The arm that swings a prosthetic thumb round the palm.

- Datum: middle of the swing axle.
- Axle: 2.98 x 17.4 mm; end screws with heads 4.6 x 0.6 mm that may not stand out.
- A fixed drive housing sits between the arm's sides, 14.0 mm over its flanges. Its flat underside runs 1.5 mm from the axle and must land on metal at 15° and 95° of swing.
- A gear segment on the axle (radius 5.2 mm, 4.8 mm wide) turns with the arm. Its 3.98 mm shank reaches 10.9 mm behind the axle.
- Thumb's bend axle: 33 mm out along a line leaning 23.5° toward the fingers, 1.75 mm off it on the side to which the thumb bends, and turned 70° about that line, out of the plane that it shares with the swing axle. The thumb's base ends in a flat 11 mm short of it, with two M2 screws 9.4 mm apart, a 2 mm dowel and a 2 mm lead hole.
- A cover slides over the arm's outer end.
- Load: 40 N on the thumb, 40 mm past the bend axle.
- 150 a year.

40 N act 51 mm beyond the thumb's seat, so the joint there sees 2.0 N m. Threads, a reamed shank hole and hard stops in one small piece call for 7075, milled in four set-ups, the last on an angle plate for the leaning seat. The lead's hole lies 5° off the seat's axis and takes a fifth.

Two cheeks, 2.2 mm thick, straddle the housing with a 14.2 mm gap. At 18.6 mm overall, recesses of 5 mm sink the screw heads flush.

The stops are solid metal between the cheeks. A step catches the housing at 15°, and a chin under the gear segment, as wide as the segment, at 95°. The shank's hole starts in the step, which lengthens its support.

The stem ends in a 15.6 x 13.6 mm spigot, 14.5 mm long, over which the cover slides. At its root, 65.5 mm from the load, the cheeks' gap and the shank's hole leave some 60% of its section, which 2.6 N m bend with only about 11 MPa. Its end face holds two M2 threads and the dowel. A slanted 2 mm hole brings the thumb's lead out beside the chin.

CAD program (FreeCAD, mm):

```python
"""Thumb arm."""

import math
import FreeCAD as App
import Part
from FreeCAD import Vector

PITCH = {1.6: 0.35, 2: 0.4, 2.5: 0.45, 3: 0.5, 4: 0.7}
LEAD_IN = 0.3
WHEEL_W = 4.8
SHANK_HOLE = 4
AXLE_HOLE = 3
AXLE_L = 17.4
WAFER_SEAT_D = 5
HOUSING_BOTTOM = 1.5
FORK_GAP = 14.2
CLEVIS_W = 18.6
WEB_FACE = -8
WEB_BACK = -11
LEAD_HOLE_D = 2
THUMB_BASE_R = 6.5
THUMB_BASE_TOP = 10
SEAT_SCREWS, SEAT_DOWEL, SEAT_LEAD_HOLE = ((-4.7, -0.7), (4.7, -0.7)), (0, 5.5), (-4.2, -3.7)
STEP_TOP = 3.2
CHIN_TOP = -5.6
PIN_D = 2
ARM_H, ARM_FORWARD, ARM_L, THUMB_ROLL = 16, 23.5, 33, 20
STEM_BACK, STEM_FRONT, STEM_REACH, SPIGOT_W, SPIGOT_H, SPIGOT_L, SPIGOT_R = -24, -4.5, -17, 15.6, 13.6, 14.5, 3.5
SEAT_CENTRE = (THUMB_BASE_TOP - THUMB_BASE_R) / 2
ARM_LEAD_HOLE, ARM_SHANK_HOLE_END, SEAT_TAP, SEAT_DOWEL_L = (-5.4, -5.5), -11.5, 6, 6
SWING_RANGE = (15, 95)


def underside_at(angle, z):
    """The x at which the underside of a housing passes that height, when it has bent by that angle."""
    return (HOUSING_BOTTOM - z * math.cos(math.radians(angle))) / math.sin(math.radians(angle))


def spot(place, x=0, y=0, z=0):
    return place.multVec(Vector(x, y, z))


def way(place, x, y, z):
    return place.Rotation.multVec(Vector(x, y, z))


SIDES = (-1, 1)
STEM = App.Placement(Vector(0, 0, 0), App.Rotation(Vector(0, 0, 1), 180 + ARM_FORWARD))
THUMB_SEAT = (
    STEM
    * App.Placement(Vector(ARM_L, 0, 0), App.Rotation(Vector(1, 0, 0), 90 - THUMB_ROLL))
    * App.Placement(Vector(0, 0, -SEAT_CENTRE), App.Rotation())
)


def hole(at, along, d, depth, point=False):
    """The cutter for a round hole; with point, it ends in a drill's cone."""
    cutter = Part.makeCylinder(d / 2, depth, at, along)
    if point:
        tip = at + along * (depth / along.Length)
        cutter = cutter.fuse(Part.makeCone(d / 2, 0, 0.3 * d, tip, along))
    return cutter


def drill_depth(size, depth):
    return depth + 2 * PITCH[size]


def tapped(at, along, size, depth):
    """A blind thread, with the tap drill's hole under it."""
    return [
        hole(at, along, size, depth),
        hole(at, along, size - PITCH[size], drill_depth(size, depth), point=True),
    ]


def countersink(at, along, d, depth=LEAD_IN):
    return Part.makeCone(d / 2 + depth, d / 2, depth, at, along)


def block(xs, ys, zs):
    return Part.makeBox(xs[1] - xs[0], ys[1] - ys[0], zs[1] - zs[0], Vector(xs[0], ys[0], zs[0]))


def across(width):
    return -width / 2, width / 2


def clevis_pocket(shank_hole_end, seat_d, lugs):
    """The room between two cheeks, round the stops, and the holes for the gear segment's shank and for the axle."""
    room = block((WEB_FACE, 20), across(FORK_GAP), across(40))
    for box in lugs:
        room = room.cut(block(*box))
    cutters = [
        room,
        hole(Vector(0, 0, 0), Vector(-1, 0, 0), SHANK_HOLE, -shank_hole_end),
        countersink(Vector(shank_face(lugs), 0, 0), Vector(-1, 0, 0), SHANK_HOLE),
    ]
    cutters += axle_hole()
    for s in SIDES:
        cutters.append(hole(Vector(0, s * AXLE_L / 2, 0), Vector(0, s, 0), seat_d, CLEVIS_W))
    return cutters


def shank_face(lugs):
    """The x at which the shank's hole begins: on the web, or on a stop that stands before it."""
    return max([WEB_FACE, *(xs[1] for xs, _, zs in lugs if zs[1] > 0)])


def axle_hole():
    cutters = [hole(Vector(0, -AXLE_L / 2, 0), Vector(0, 1, 0), AXLE_HOLE, AXLE_L)]
    for s in SIDES:
        cutters.append(countersink(Vector(0, s * AXLE_L / 2, 0), Vector(0, -s, 0), AXLE_HOLE))
    return cutters


SWING_STEP = underside_at(SWING_RANGE[0], STEP_TOP)
ARM_LUGS = [((WEB_FACE, SWING_STEP), across(FORK_GAP), (-20, STEP_TOP)), ((WEB_FACE, underside_at(SWING_RANGE[1], -ARM_H / 2)), across(WHEEL_W), (-20, CHIN_TOP))]


def arm_side():
    """The thumb arm from the side, before its stem is cut."""
    y = -CLEVIS_W / 2
    top, bottom = Vector(0, y, ARM_H / 2), Vector(0, y, -ARM_H / 2)
    back_edges = Part.makePolygon([top, Vector(STEM_BACK, y, ARM_H / 2), Vector(STEM_BACK, y, -ARM_H / 2), bottom])
    nose = Part.Arc(bottom, Vector(ARM_H / 2, y, 0), top).toShape()
    return Part.Face(Part.Wire(back_edges.Edges + [nose]))


def seat_spigot(grow=0.0):
    """The rounded spigot behind the thumb's seat, in the seat's frame."""
    w, h = SPIGOT_W + 2 * grow, SPIGOT_H + 2 * grow
    spigot = block((WEB_BACK - SPIGOT_L, WEB_BACK), across(w), (SEAT_CENTRE - h / 2, SEAT_CENTRE + h / 2))
    corners = [e for e in spigot.Edges if e.BoundBox.XLength > SPIGOT_L / 2]
    return spigot.makeFillet(SPIGOT_R + grow, corners)


def arm_lead_hole():
    """Where the thumb's lead enters the arm's seat, and where it comes out beside the chin."""
    return spot(THUMB_SEAT, WEB_BACK, *SEAT_LEAD_HOLE), Vector(SWING_STEP, *ARM_LEAD_HOLE)


back = way(THUMB_SEAT, -1, 0, 0)
arm = arm_side().extrude(Vector(0, CLEVIS_W, 0))
arm = arm.fuse(block((STEM_BACK, STEM_FRONT), (STEM_REACH, 0), across(ARM_H))).removeSplitter()

cutters = [
    block((WEB_BACK, 20), across(60), across(60)).transformed(THUMB_SEAT.toMatrix()),
    seat_spigot(ARM_H).cut(seat_spigot()).transformed(THUMB_SEAT.toMatrix()),
]
cutters += clevis_pocket(ARM_SHANK_HOLE_END, WAFER_SEAT_D, ARM_LUGS)
for y, z in SEAT_SCREWS:
    cutters += tapped(spot(THUMB_SEAT, WEB_BACK, y, z), back, 2, SEAT_TAP)
cutters.append(hole(spot(THUMB_SEAT, WEB_BACK, *SEAT_DOWEL), back, PIN_D, SEAT_DOWEL_L - 1, point=True))
start, end = arm_lead_hole()
lead = end - start
cutters.append(hole(start - lead * (1 / lead.Length), lead, LEAD_HOLE_D, lead.Length + 2))

for cutter in cutters:
    arm = arm.cut(cutter)

result = arm.removeSplitter()
Part.show(result)
```
